The steel latch of a dog buckle needs a cover that is also its release. Axes: x along the collar, y across, z toward the neck.

It sits on a 27 mm wide plate with its outer face at z = 2.75. Two hollow rivets at x = 8.5, y = ±5.5 have 2.6 mm bores; their 6.2 mm heads stand 0.7 mm proud there, and their far ends lie at z = 10.65. Squeezed by finger and thumb, the cover must push two steel buttons at x = 2.8, y = ±14.45, z = 4.85 to 6.85 inward by 1.2 mm, with under 40 N a side. The spring behind them takes about 12 N.

The housing, 27 mm wide with its face at z = 0, slides in from x = 13.4. A ring's sides, 25 mm apart inside, stand up just before x = 0. Stay within 35 mm of width and above z = −3. No leash load; rain and mud; 40,000 a year.

Acetal flexes repeatedly and ignores water, and one moulding can be cover and release together. All features lie along the pull, with half a degree of draft, so the tool needs no slides.

Two ribbed flanks, 1.3 mm thick, hang from a 1.2 mm face. If a flank bent alone, moving its button would strain the root by about 1.5 × 1.3 × 1.35 / 6.5² = 6 %. So the ribs that carry the cover stand well inboard, at y = ±5.5, and the face's edges flex too. I expect about 22 N a side; that and its endurance need testing.

Two 2.5 mm pegs run through the hollow rivets and are heat-staked to 4.2 mm heads, so it needs no screws. The ribs are relieved round the rivet heads.

The width is 31.8 mm. A 23 mm tab covers the plate's end and passes between the ring's sides. The face's inside is at z = −0.7, clear of the housing.

The model, in FreeCAD:

```python
"""Cover. Here z = 0 is the inside of its face, which lies at the brief's z = -0.7; x and y are the brief's."""

import math

import FreeCAD as App
import Part
from FreeCAD import Vector

PLATE = 2
PLAY = 0.25
CASE_T = 1.5
RECESS_H = 1
INSERT_Z = CASE_T + RECESS_H + PLAY
DECK = INSERT_Z + PLATE
PIVOT_X = 8.5
PIVOT_Y = 5.5
COLLAR_L = 1
RIM_D = 6.2
RIM_H = 0.7
ARM_PLAY = 0.1
JOURNAL_L = PLATE + 2 * ARM_PLAY
KEEPER_Z = DECK + JOURNAL_L + COLLAR_L
COVER_Z, WALL, COVER_W, COVER_INSIDE, COVER_ROUND, ROOT_R, DRAFT = -0.7, 1.2, 31.8, 29.2, 1.1, 0.5, 0.5
COVER_L, COVER_NOSE, TAB_L, TAB_W, TAB_H = 20, 1.9, 5.8, 23, 2.3
GRIP_L, GRIP_H, SKIRT_H = 13.3, 11.6, 5.7
GROOVE_X, GROOVE_PITCH, GROOVES, GROOVE_R, GROOVE_DEPTH = 1.1, 1.6, 11, 0.45, 0.25
RIB_X, RIB_L, RIB_W, RIB_ROOT, PEG_D, STAKE_D, STAKE_H = 4.9, 16.4, 0.9, 0.3, 2.5, 4.2, 0.7
STAND, PEG_H = INSERT_Z - COVER_Z, KEEPER_Z + PLATE + RIM_H - COVER_Z

X, Y, Z = Vector(1, 0, 0), Vector(0, 1, 0), Vector(0, 0, 1)


def outline(corners, across):
    """A face from its corners (x, y, radius), with its x along across and its y upwards."""
    points = [across * x + Z * y for x, y, _ in corners]
    edges, ends = [], []
    for k, point in enumerate(points):
        radius = corners[k][2]
        if radius:
            back = (points[k - 1] - point).normalize()
            ahead = (points[(k + 1) % len(points)] - point).normalize()
            angle = back.getAngle(ahead) / 2
            start = point + back * (radius / math.tan(angle))
            end = point + ahead * (radius / math.tan(angle))
            middle = point + (back + ahead).normalize() * (radius / math.sin(angle) - radius)
            edges.append(Part.Arc(start, middle, end).toShape())
            ends.append((start, end))
        else:
            ends.append((point, point))
    for k in range(len(ends)):
        edges.append(Part.LineSegment(ends[k - 1][1], ends[k][0]).toShape())
    return Part.Face(Part.Wire(Part.sortEdges(edges)[0]))


def cone(base, radius, height, draft=DRAFT, start=0, sweep=360):
    """An upright round that narrows by its draft, over sweep degrees from start."""
    top = radius - height * math.tan(math.radians(draft))
    return Part.makeCone(radius, top, height, base, Z, sweep).rotated(base, Z, start)


PIVOTS = [(PIVOT_X, -PIVOT_Y), (PIVOT_X, PIVOT_Y)]

half, inside, tab, lean = COVER_W / 2, COVER_INSIDE / 2, TAB_W / 2, GRIP_H * math.tan(math.radians(DRAFT))

# a ribbed flank, which bends in onto the steel button, as far as the plate's edge
flank = outline([(0, -WALL / 2, 0), (inside, -WALL / 2, 0), (half, 0, 0), (half - 2 * lean, 2 * GRIP_H, 0),
                 (inside + 2 * lean, 2 * GRIP_H, 0), (inside, 0, ROOT_R), (0, 0, 0)], Y)
profile = outline([(0, -WALL, 0), (COVER_L, -WALL, 0), (COVER_L, 0, 0), (COVER_L - 1, SKIRT_H - 1, 3.5), (GRIP_L, SKIRT_H, 0.4),
                   (GRIP_L - lean, GRIP_H, 0.3), (lean, GRIP_H, 0.3), (0, 0, 0)], X)
grooves = [
    cone(Vector(GROOVE_X + k * GROOVE_PITCH, half + GROOVE_R - GROOVE_DEPTH, GROOVE_DEPTH), GROOVE_R, GRIP_H, -DRAFT)
    for k in range(GROOVES)
]
grip = (
    flank.translated(X * -COVER_W).extrude(X * (2 * COVER_W))
    .common(profile.translated(Y * -COVER_W).extrude(Y * (2 * COVER_W)))
    .cut(grooves)
)

# the tab's side wall
tab_wall = outline([(0, -WALL / 2, 0), (tab - WALL, -WALL / 2, 0), (tab, 0, 0), (tab - lean / 2, TAB_H, 0.3),
                    (tab - WALL + lean / 2, TAB_H, 0.3), (tab - WALL, 0, ROOT_R), (0, 0, 0)], Y).extrude(X * -TAB_L)

nose = Part.Arc(Vector(COVER_L, -inside, 0), Vector(COVER_L + COVER_NOSE, 0, 0), Vector(COVER_L, inside, 0))
sides = Part.makePolygon([
    Vector(COVER_L, inside, 0),
    Vector(COVER_L, half, 0),
    Vector(0, half, 0),
    Vector(0, tab, 0),
    Vector(-TAB_L, tab, 0),
    Vector(-TAB_L, -tab, 0),
    Vector(0, -tab, 0),
    Vector(0, -half, 0),
    Vector(COVER_L, -half, 0),
    Vector(COVER_L, -inside, 0),
])
cover = Part.Face(Part.Wire([nose.toShape()] + sides.Edges)).extrude(Z * -WALL)
cover = cover.makeFillet(WALL, [
    e for e in cover.Edges
    if e.BoundBox.ZLength > WALL / 2 and abs(e.CenterOfMass.x) < 1 and abs(e.CenterOfMass.y) < tab + 1
])
cover = cover.makeFillet(COVER_ROUND, [
    e for e in cover.Edges
    if e.BoundBox.ZMax < -WALL / 2 and abs(e.CenterOfMass.y) > tab - 1 and e.CenterOfMass.x < COVER_L - 1
])
for side in (grip, tab_wall):
    cover = cover.fuse(side).removeSplitter()
    cover = cover.fuse(side.mirror(Vector(0, 0, 0), Y)).removeSplitter()

# ribs bear on the plate, and leave the face's edges free to flex
rib_lean = STAND * math.tan(math.radians(DRAFT))
section = [(-RIB_W / 2, 0, 0), (RIB_W / 2, 0, 0), (RIB_W / 2 - rib_lean, STAND, 0), (-RIB_W / 2 + rib_lean, STAND, 0)]
straight = RIB_L - RIB_W
ribs = []
for _, y in PIVOTS:
    first, last = Vector(RIB_X - straight / 2, y, 0), Vector(RIB_X + straight / 2, y, 0)
    rib = outline(section, Y).translated(first).extrude(X * straight)
    rib_ends = [cone(first, RIB_W / 2, STAND, start=90, sweep=180), cone(last, RIB_W / 2, STAND, start=-90, sweep=180)]
    ribs.append(rib.multiFuse(rib_ends).removeSplitter())
bridge = outline(section, X).translated(Vector(PIVOT_X, -PIVOT_Y, 0)).extrude(Y * (2 * PIVOT_Y))
# the seams of the rims lie between the ribs and the bridge
rims = [cone(Vector(x, y, STAND - RIM_H - PLAY), RIM_D / 2 + PLAY, STAND, -DRAFT, start=45) for x, y in PIVOTS]

# two pegs pass through the pivot rivets and are heat-staked
pegs = [cone(Vector(x, y, 0), PEG_D / 2, PEG_H) for x, y in PIVOTS]
stakes = [cone(Vector(x, y, PEG_H), STAKE_D / 2, STAKE_H, 30) for x, y in PIVOTS]

cover = cover.multiFuse(ribs + [bridge]).removeSplitter().cut(rims)
cover = cover.multiFuse(pegs + stakes).removeSplitter()
feet = []
for e in cover.Edges:
    box = e.BoundBox
    if (box.XMin > -TAB_L + 1 and box.XMax < COVER_L - 1 and box.YMin > -tab + 3 and box.YMax < tab - 3
            and box.ZMin > -0.1 and box.ZMax < 0.1):
        feet.append(e)
cover = cover.makeFillet(RIB_ROOT, feet)

result = cover
Part.show(result)
```
